- Four of these press a Petri dish upward against the lip of its casing, so that it can't shift while a small walker steps. Twenty a year.
- Each stands in a 10 mm hole through the casing's 3 mm floor and must stay there by itself during assembly.
- It bears below on a rubber pad level with the floor's underside, and above on a thin pad under the dish, 3.6 mm higher.
- That height varies by 0.45 mm either way with the dishes.
- Wanted: about 20 N from the four together. The dish is thin polystyrene and must be neither cracked nor loose.
- Indoors, clamped for up to five weeks.

A height that varies by 0.45 mm needs a soft spring with a long stroke. Solid rubber this short would swing from slack to crushing, so the cushion is closed-cell silicone sponge.

Cut 5 mm high, it is squeezed to 3.6 mm, or 28%. At the extremes of the stack it is still squeezed by 19 or 37%. At about 0.07 MPa, four faces of 78 mm² give 22 N, near the 20 N asked for.

The diameter of 10.4 mm is 0.4 mm over the hole, enough to hold the cushion while the casing is turned over and set down. It is a plain disc with no top or bottom, laser-cut from sheet. How much force remains after five weeks under load has to be tested.

CAD program (build123d, mm):

```python
"""Cushion. As cut; screwing the casing down on the lower pad squeezes it to the height between the two pads."""

from build123d import *

CUSHION_D = 10.4
CUSHION_HEIGHT = 5
BOTTOM = (Align.CENTER, Align.CENTER, Align.MIN)

with BuildPart() as cushion:
    Cylinder(CUSHION_D / 2, CUSHION_HEIGHT, align=BOTTOM)

result = cushion.part
```
